- Two bars carry the upper run of a plastic cable chain along the half of its trough where no lower run lies beneath it.
- Datum: the chain's fixed end, the trough's middle and the trough's floor.
- The trough's walls stand 68 mm either side of the middle and rise 106 mm above the floor.
- The chain is 130 wide, with side plates 7 thick. Its underside must glide 50 mm above the floor, level with the top of the lower run that begins at the fixed end.
- The chain's moving end travels up to 4,890 mm from the fixed end.
- Load: chain and cables, allow 10 kg a metre, sliding at 8 m/min. Dusty.
- Yearly need: 400.

The chain only has to rest on its side plates, which lie 58 to 65 mm from the middle. A narrow ledge on each wall is enough, and leaves the trough open between for dirt to fall through.

I use a bright flat, 20 x 10, lying flat and welded to the wall along its underside; a bead on top would lift the side plate when the chain wanders. It reaches from 68 in to 48 mm, so the whole side plate stays on it even if the chain wanders the 3 mm that the walls allow. Bright stock gives plastic a smooth track without machining. At 10 kg a metre the two bars share about 100 N per metre, so 10 mm is ample.

The length is 5,000 mm. It starts 5 mm beyond the fixed end and runs past the chain's last position by more than 100 mm. The bar has no holes to catch the links, but a square end by the fixed end would: links that slide off the lower run butt against it if that run lies slightly low. So the top of that end has a ramp 3 mm deep and 20 mm long, which lifts links that arrive up to 3 mm low. It is milled before the bar is welded in. Both bars are alike, and each goes in with its ramp up and toward the fixed end.

The part in FreeCAD (millimetres):

```python
"""Glide bar, its length along x, its ramped end toward +x and the chain's fixed end, and its top toward +z. The origin is the bar's own middle: 2505 mm beyond the chain's fixed end, 58 mm from the trough's middle and 45 mm above its floor."""

import FreeCAD as App
import Part
from FreeCAD import Vector

GLIDE_BAR = (5000, 20, 10)  # they carry the upper run where there is no lower one
GLIDE_RAMP = (20, 3)  # length and depth; it lifts links that come off a low lower run

length = GLIDE_BAR[0]
width = GLIDE_BAR[1]
top = GLIDE_BAR[2] / 2

profile = Part.makePolygon([
    Vector(-length / 2, -width / 2, -top),
    Vector(length / 2, -width / 2, -top),
    Vector(length / 2, -width / 2, top - GLIDE_RAMP[1]),
    Vector(length / 2 - GLIDE_RAMP[0], -width / 2, top),
    Vector(-length / 2, -width / 2, top),
    Vector(-length / 2, -width / 2, -top),
])

result = Part.Face(profile).extrude(Vector(0, width, 0))
Part.show(result)
```
